Turned by hand, a stainless M10 × 1.5 screw drives this sliding piece out of a blind 18 mm bore in an aluminium box, to push a trolley's halves apart with up to 240 N over 27.5 mm. From the screw's collar, the thread reaches 36 mm and the bore's mouth lies at 42 mm, where the piece must end flush when drawn in, including a plastic tip 2 mm thick on an 11 mm spigot 3 mm long. A fixed 4 mm dog, 5 mm inside the mouth and reaching in to 7 mm from the axis, stops it turning and must end the stroke; it lives in grease with rain about, 20 a year.

Brass runs on a stainless thread without seizing, and slides well in greased aluminium. I turn it in one chucking, 17.94 mm across, so it has 0.06 mm of play in the bore. The room of 42 mm less the tip makes it 40 mm long.

Only the first 18 mm is threaded. The rest is bored to 11 mm, which clears the screw and takes the tip's spigot.

A keyway 4.2 mm wide and 2.2 mm deep runs from the front end. Its round end meets the dog at 27.5 mm, so it is guide and stop in one. Under it 1.3 mm of wall remains.

Fully out, 14.5 mm still sits in the bore and about 7 mm of full thread is engaged. That is short guidance, but this position is used only while the trolley is set on or lifted off.

CAD program (CadQuery, mm):

```python
"""Spreader. The quill; it slides in grease."""

import cadquery as cq

LEAD_IN = 0.4
SPREADER_M = 10
SPREADER_STROKE = 27.5
QUILL_D = 18
QUILL_L = 40
QUILL_THREAD_L = 18
QUILL_PLAY = 0.06
KEYWAY = (4.2, 2.2)
KEY_DOG = (4, 3)
KEY_AT = 5
NOSE = (17, 2)
NOSE_SPIGOT = (11, 3)


def half_section(steps):
    """Half the section of a round piece about z, from (diameter, z) corners."""
    return cq.Workplane("XZ").polyline([(d / 2, z) for d, z in steps]).close()


def seat(d, depth):
    return [(d + 2 * LEAD_IN, 0), (d, LEAD_IN), (d, depth)]


def quill_profile():
    """z runs from the tail, which meets the screw's collar when it is wound right back, to the nose."""
    d = QUILL_D - QUILL_PLAY
    return ([*shaft_end(d, 0, -1), *shaft_end(d, QUILL_L, 1)],
            [(SPREADER_M, 0), (SPREADER_M, QUILL_THREAD_L), *[(bore, QUILL_L - depth) for bore, depth in seat(NOSE_SPIGOT[0], QUILL_L - QUILL_THREAD_L)[::-1]]])


def keyway():
    """It is open at the nose; its round end meets the dog when the boxes are wide open."""
    end = QUILL_L + NOSE[1] - KEY_AT - SPREADER_STROKE + (KEYWAY[0] - KEY_DOG[0]) / 2
    return (
        cq.Workplane("YZ", origin=(QUILL_D / 2, 0, 0))
        .center(0, (end + QUILL_L + 3) / 2)
        .slot2D(QUILL_L + 3 - end + KEYWAY[0], KEYWAY[0], 90)
    )


def shaft_end(d, z, way):
    """The two corners of a chamfer at an end that looks up (1) or down (-1), listed upward."""
    return [(d, z - way * LEAD_IN), (d - 2 * LEAD_IN, z)][::way]


def turned(outside, inside):
    """A turned piece from its outer and its inner (diameter, z) corners, both listed upward."""
    return half_section([*outside, *inside[::-1]]).revolve(360, (0, 0), (0, 1))


quill = turned(*quill_profile()).cut(keyway().extrude(-KEYWAY[1]))

result = quill
```
